Rear face of a pull-out filter drawer in a white air purifier. The customer pulls it by a strap. Datum: machine centre on the floor, z up, rear +y.

- It fills an opening behind two pillars (edges at y = 67 at z = 114, y = 69 at z = 299) and up to z = 299, flush with a body of 176.4 to 178.3 mm half width.
- Air must enter between z = 132 and 277.
- It is joined to a floor tray: rear half width 173.9 mm, top at z = 123, with ledges at x = ±160 to 162, y = 42 to 75.
- The strap, 20 mm wide, lies at y = 185.5. Each end slides 5.5 mm in its clasp, so the strap arches by 24 mm when pulled. Its clasps are held at z = 142.5 and 304.5 by 2.9 mm screws from inside. A fingertip must get behind it.
- The filter's top has a lug with a 5 mm peg pointing down at y = 173, from z = 289 to 282; it goes in from above.
- Above z = 299 the fixed shell's face lies at y = 178.3, and at z = 323 at y = 178.6.
- Pull: 60 N, mostly resisted at the filter's top.
- 30,000 a year.

The filter drags at its top while the tray holds the frame at its foot, so the pull must not hang on the thin rim. An upright 22 mm wide joins the lower and upper bands. It is 14 mm deep and hollow, with two ribs inside. A shelf in it, 3 mm thick with a 5.3 mm hole, takes the filter's peg, so the strap pulls the filter where it resists.

The upper clasp sits above the opening. A tongue therefore runs on to z = 323, 0.4 to 0.7 mm outside the fixed shell. Pads of 11 mm carry the strap's ends, and between them a scoop goes back to y = 178, which leaves 7.5 mm behind the flat strap. The end of a finger catches the strap's edge there; the strap then arches by 24 mm and lets the fingertip in.

A stay behind each pillar ties the side edge down to the tray. The seam is 0.5 mm to the pillars and 0.8 mm to the upper shell.

ABS matches the body and welds to an ABS tray. The mould opens toward the rear; only the peg's hole needs a pin from above.

CAD program (CadQuery, mm):

```python
"""Drawer frame."""

import math
import cadquery as cq

WALL, RIB = 2.5, 1.4
DRAFT, LONG_DRAFT = 1, 0.6
CLEAR = 3.3  # for 2.9 thread-forming screws
BODY = (120, 47)
HALF, SHELL_WALL = 180, 3.2
RIM = 461
BROW = 299
LIP = 277
LEDGE = 132
SEAM = 124
LIP_OUT, LIP_IN = 171, 168.3  # the two intakes' edges
PILLAR, GAP = 69, 0.5  # half width of a pillar at the top; least seam round the drawer
SPINE_W, SPINE_Y, TONGUE_Y, SPINE_Z = 22, 182.5, 179, (118, 323)  # the drawer's upright
SCOOP_Y, SCOOP_Z = 178, (200, 240)  # room for a fingertip behind the strap
CLASP_Z = (138, 309)
STRAP_Y = 185.5
CLASP_PIN = 4.5
STRAP_PINS = (CLASP_Z[0] + CLASP_PIN, CLASP_Z[1] - CLASP_PIN)
DECK = 114
FILTER_Z = (123, 292)
TIE_Y = 173
TIE_D = 5
LUG_W = 12
SHELF_Z = (285, 288)
STAY_X, STAY_Y = (160.4, 162.1), (44, 62)  # a stay behind each pillar ties the frame's edge to the tray: its faces, and its front edge at foot and head


def slope(degrees):
    return math.tan(math.radians(degrees))


def skin(z):
    """Half width of the body at a height."""
    return HALF - (RIM - z) * slope(LONG_DRAFT)


def pillar(z):
    """Half width of a pillar at a height."""
    return PILLAR - (BROW - z) * slope(LONG_DRAFT)


def polar(length, angle, z=0):
    return cq.Vector(length * math.cos(math.radians(angle)), length * math.sin(math.radians(angle)), z)


def arcs():
    """The plan's arcs from +x round: centre, radius less the half width, first angle, sweep."""
    past, corner = BODY
    turn, found = math.degrees(math.atan2(corner, corner + past)), []
    for way in range(0, 360, 90):
        found.append((polar(-past, way), past, way - turn, 2 * turn))
        found.append((polar(corner * math.sqrt(2), way + 45), past - math.hypot(corner + past, corner), way + turn, 90 - 2 * turn))
    return found


def plan(half, z):
    """The plan's outline at a height."""
    edges = []
    for centre, more, start, sweep in arcs():
        points = [centre + polar(half + more, a, z) for a in (start, start + sweep / 2, start + sweep)]
        edges.append(cq.Edge.makeThreePointArc(*points))
    return cq.Wire.assembleEdges(edges)


def tiers(rows):
    """A solid through plans; a row is (half width, height)."""
    return cq.Workplane(obj=cq.Solid.makeLoft([plan(half, z) for half, z in rows], True))


def band(profile):
    """A profile of (half width, height) points swept round the plan's arcs."""
    parts = []
    for centre, more, start, sweep in arcs():
        out = polar(1, start)
        section = cq.Workplane(cq.Plane(centre, out, out.cross(cq.Vector(0, 0, 1))))
        section = section.polyline([(half + more, z) for half, z in profile]).close()
        parts.append(section.revolve(sweep, (0, 0), (0, 1)).val())
    return cq.Workplane(obj=parts[0].fuse(*parts[1:]).clean())


def prism(x0, x1, z0, z1, root, tip, draft=DRAFT):
    """A rectangle raised along y from root to tip, growing smaller by the draft."""
    way = 1 if tip > root else -1
    return (
        cq.Workplane(cq.Plane((0, root, 0), (-way, 0, 0), (0, way, 0)))
        .center(-way * (x0 + x1) / 2, (z0 + z1) / 2)
        .rect(x1 - x0, z1 - z0)
        .extrude(abs(tip - root), taper=draft)
    )


def cone(root, tip, d, draft=LONG_DRAFT):
    """A boss or cored pocket between two points, d across at the tip."""
    root = cq.Vector(root)
    run = cq.Vector(tip) - root
    return cq.Workplane(obj=cq.Solid.makeCone(d / 2 + run.Length * slope(draft), d / 2, run.Length, root, run))


def ribs(x, z0, z1, root, tip, t=RIB):
    """Upright ribs at x on either side, t thick at the tip."""
    foot = t + 2 * abs(tip - root) * slope(LONG_DRAFT)
    return prism(x - foot / 2, x + foot / 2, z0, z1, root, tip, LONG_DRAFT).mirror("YZ", union=True)


def across(points, half):
    """A profile of (y, z) points that runs from x = -half to half."""
    return cq.Workplane("YZ", origin=(-half, 0, 0)).polyline(points).close().extrude(2 * half)


def pillar_zone(more, low=DECK - 20, high=SPINE_Z[1] + 20):
    """All that lies between the pillars' front and rear edges, and so much more."""
    return across([(-pillar(low) - more, low), (pillar(low) + more, low), (pillar(high) + more, high), (-pillar(high) - more, high)], 2 * HALF)


def intake_zone(more, low=DECK - 20, high=SPINE_Z[1] + 20):
    """All that lies behind the pillars, from so far beyond their edges."""
    return across([(pillar(low) + more, low), (2 * HALF, low), (2 * HALF, high), (pillar(high) + more, high)], 2 * HALF)


def ledge_profile():
    """The chamfer under an intake, from its outer foot to the filter."""
    return [(skin(SEAM), SEAM), (skin(SEAM), SEAM + 0.8), (LIP_OUT - 0.6, LEDGE - 0.2), (LIP_IN - 0.2, LEDGE)]


def spine(less=0):
    (low, high), ramp = SCOOP_Z, 2 * (SPINE_Y + 1 - SCOOP_Y)
    scoop = across([(SPINE_Y + 1 - less, low - ramp), (SCOOP_Y - less, low), (SCOOP_Y - less, high), (SPINE_Y + 1 - less, high + ramp)], SPINE_W)
    return prism(less - SPINE_W / 2, SPINE_W / 2 - less, SPINE_Z[0] + less, BROW - GAP - less, LIP_IN - 4, SPINE_Y - less).cut(scoop)


def clasp_pads(d, top, root=TONGUE_Y):
    low, high = [cone((0, root, z), (0, top, z), d, 10) for z in STRAP_PINS]
    return low.union(high)


FRAME_INSIDE = [(skin(DECK) - WALL, DECK), (skin(DECK) - WALL - 0.16, FILTER_Z[0]), (LIP_IN, LEDGE - 2.6), (LIP_IN, LIP), (skin(BROW) - SHELL_WALL, BROW)]


def tie_pin(top):
    """The shelf's hole. It is a little wider than the filter's peg, which finds it with its point."""
    return cone((0, TIE_Y, top), (0, TIE_Y, SHELF_Z[0] - 1), TIE_D + 0.3)


def stays():
    """They stand on the tray and are welded to it."""
    (foot, head), low, root = STAY_Y, FILTER_Z[0], PILLAR + 20
    more = (root - PILLAR) * slope(LONG_DRAFT)
    outline = across([(foot, low), (root, low), (PILLAR, LEDGE - 1), (PILLAR + 2, LIP), (head, LIP - 3), (foot, LEDGE)], HALF)
    plate = prism(STAY_X[0] - more, STAY_X[1] + more, DECK, BROW, root, foot - 1, LONG_DRAFT)
    return plate.mirror("YZ", union=True).intersect(outline)


lower = [(skin(DECK), DECK + 0.4), *ledge_profile()[1:], (LIP_IN - 1, LEDGE + 0.1), (LIP_IN - 1, DECK + 0.1)]
upper = [(LIP_IN - 1, LIP - 0.1), (LIP_OUT, LIP + 0.1), (skin(BROW), BROW - GAP - 0.3), (LIP_IN - 1, BROW - GAP + 0.1)]
edges = tiers([(skin(z), z) for z in (DECK + 0.2, BROW - GAP)]).intersect(pillar_zone(GAP + SHELL_WALL))  # the edges beside the pillars
frame = (
    band(lower)
    .union(band(upper))
    .union(edges)
    .union(spine())
    .cut(tiers(FRAME_INSIDE))
    .intersect(intake_zone(GAP))
    .union(stays())
    .union(prism(0.3 - SPINE_W / 2, SPINE_W / 2 - 0.3, BROW - 2, SPINE_Z[1], TONGUE_Y, SPINE_Y))
    .union(clasp_pads(11, STRAP_Y, SPINE_Y - WALL))
    .cut(spine(2.3))
    .cut(clasp_pads(6.4, STRAP_Y - WALL))
)

# two ribs in the upright
frame = frame.union(ribs(3, STRAP_PINS[0] + 8, LIP - 2, SPINE_Y, LIP_IN).intersect(spine(1)))

# under the strap, they carry the tongue
cheeks = ribs(8, SHELF_Z[0] - 4, STRAP_PINS[1] + 6, SPINE_Y - 1, STRAP_Y - 0.2, 2.2)
frame = frame.union(cheeks.cut(across([(SPINE_Y, SHELF_Z[0] - 4), (STRAP_Y, SHELF_Z[0] - 4), (STRAP_Y, SHELF_Z[0] + 8)], SPINE_W)))

# the shelf, and over it the way in for the filter's lug
frame = (
    frame.union(prism(1 - SPINE_W / 2, SPINE_W / 2 - 1, *SHELF_Z, SPINE_Y - 1, LIP_IN - 1))
    .cut(tie_pin(SHELF_Z[1] + 1))
    .cut(prism(-LUG_W / 2 - 1, LUG_W / 2 + 1, SHELF_Z[1] + 4, BROW + 1, LIP_IN, TONGUE_Y - 1))
)

screws = cq.Workplane("XZ", origin=(0, SPINE_Y, 0)).pushPoints([(0, z) for z in STRAP_PINS]).circle(CLEAR / 2).extrude(SPINE_Y - STRAP_Y)
result = frame.cut(screws)
```
